A welded machine base has two long beams of square steel tube, 80 x 80 mm with 4 mm walls and 8 mm outside corner radii. Their front ends are open and face the operator, and milling chips and dirt must be kept out of them. Design the piece that closes such an end. It carries no load, sits in a dry hall, is painted together with the base, and must not stand out past the tube's sides, where other tubes are welded on. Four are needed a year.

The piece only has to close an 80 mm square tube for good, so a flat plate welded round its edge is enough. A plug pressed into the tube could work loose, and would have to go in after painting.

I make it 80 x 80 mm with 8 mm corner radii, the tube's own outline, so that the plate doesn't stand proud of the sides. The weld's bead does, and must be ground flush there before the other tubes are welded on; as the cap carries no load, the weld can spare it. Mild steel S235 welds to the tube without trouble. At 4 mm it is as thick as the tube's wall, and both edges take the weld's heat alike; a much thinner sheet would burn away first.

It is laser cut, which gives the rounded corners in the same pass. There are no holes, since a hole would let the chips back in.

CAD program (build123d, mm):

```python
"""Beam cap."""

from build123d import *

TUBE = 80
WALL = 4
CAP_T = 4


def mid(pair):
    return (pair[0] + pair[1]) / 2


def span(pair):
    return pair[1] - pair[0]


def about(size, centre=0):
    return centre - size / 2, centre + size / 2


def slab(xs, ys, zs, radius=0, mode=Mode.ADD):
    """A box between three pairs of limits, its upright edges rounded."""
    with BuildSketch(Plane.XY.offset(zs[0])) as outline, Locations((mid(xs), mid(ys))):
        RectangleRounded(span(xs), span(ys), radius) if radius else Rectangle(span(xs), span(ys))
    extrude(outline.sketch, amount=span(zs), mode=mode)


with BuildPart() as p:
    slab(about(TUBE), about(TUBE), (0, CAP_T), 2 * WALL)

result = p.part
```
